Rotating brushes sweep sticky plastic crumbs off a laminator's belts. A tray under each brush catches them and is emptied by hand.

The tray lies loose in notches of two upright plates. There are two kinds of place, and one tray should fit both:
- Plates 25 thick with inner faces 2,800 apart, or 20 thick with inner faces 3,030 apart.
- Notches 204 wide, with a lip 5 high on the way out.
- At the tighter place the brush's free bristles reach down to 45.5 above the seat, and the tray must be lifted over the lip beneath them.

The brushes are 2,700 long. Expect up to 5 kg of crumbs, with acetic acid fumes and regular washing. One person should be able to carry it. Yearly need: 360.

One length serves both places if it bridges the wider pair of plates, whose outer faces are 3,070 apart. The tray is 3,100 long and stands out 15 at each end there.

It is 200 wide, with 2 of play on each side in the notch. Its height follows from the way out: lifted 6 to pass the lip, a tray 40 high reaches 46, where it just touches the bristles' soft tips.

DC01 sheet of 1.5, laser-cut and folded up on four sides, needs no tool of its own. The folds also make it a beam: with 5 kg of crumbs it sags about 5 mm over 3 m, away from the brush. It weighs about 10 kg.

Three slots, 5 wide, part each long fold, so that wash water runs out before powder coating; fine crumbs may fall through them. The coat keeps fumes off the steel, and the edges are broken for bare hands.

The part in OpenSCAD (millimetres):

```openscad
// Brush tray, drawn upside down: its underside, which lies on the notches' seats, is at z = 0, and its walls point to -z.

$fn = 96;

SHEET = 1.5;
DRAIN_W = 5;
// the trays under the brushes
CRUMB_L = 3100;
CRUMB_W = 200;
CRUMB_H = 40;

width = CRUMB_L;
height = CRUMB_W;
depth = CRUMB_H;
thick = SHEET;
drains = 3;
eps = 0.1;

// Upright outline with its two top corners rounded
module arch(across, top, bottom, radius) {
    hull() {
        for (side = [-1, 1])
            translate([side * (across / 2 - radius), top - radius])
                circle(r = radius);
        translate([-across / 2, bottom])
            square([across, thick]);
    }
}

// Section of a sheet bent at right angles; the usual inside radius is one thickness.
module folded(across) {
    difference() {
        arch(across, 0, -depth, 2 * thick);
        arch(across - 2 * thick, -thick, -depth - eps, thick);
    }
}

difference() {
    union() {
        rotate([90, 0, 0])
            linear_extrude(height = height - 4 * thick, center = true)
                folded(width);
        rotate([90, 0, 90])
            linear_extrude(height = width - 4 * thick, center = true)
                folded(height);
    }

    // slots that part the long folds and let the wash run out before coating
    for (i = [1:1:drains], side = [-1, 1])
        translate([i * width / (drains + 1) - width / 2, side * height / 2, 0])
            cube([DRAIN_W, 6 * thick, 6 * thick], center = true);
}
```
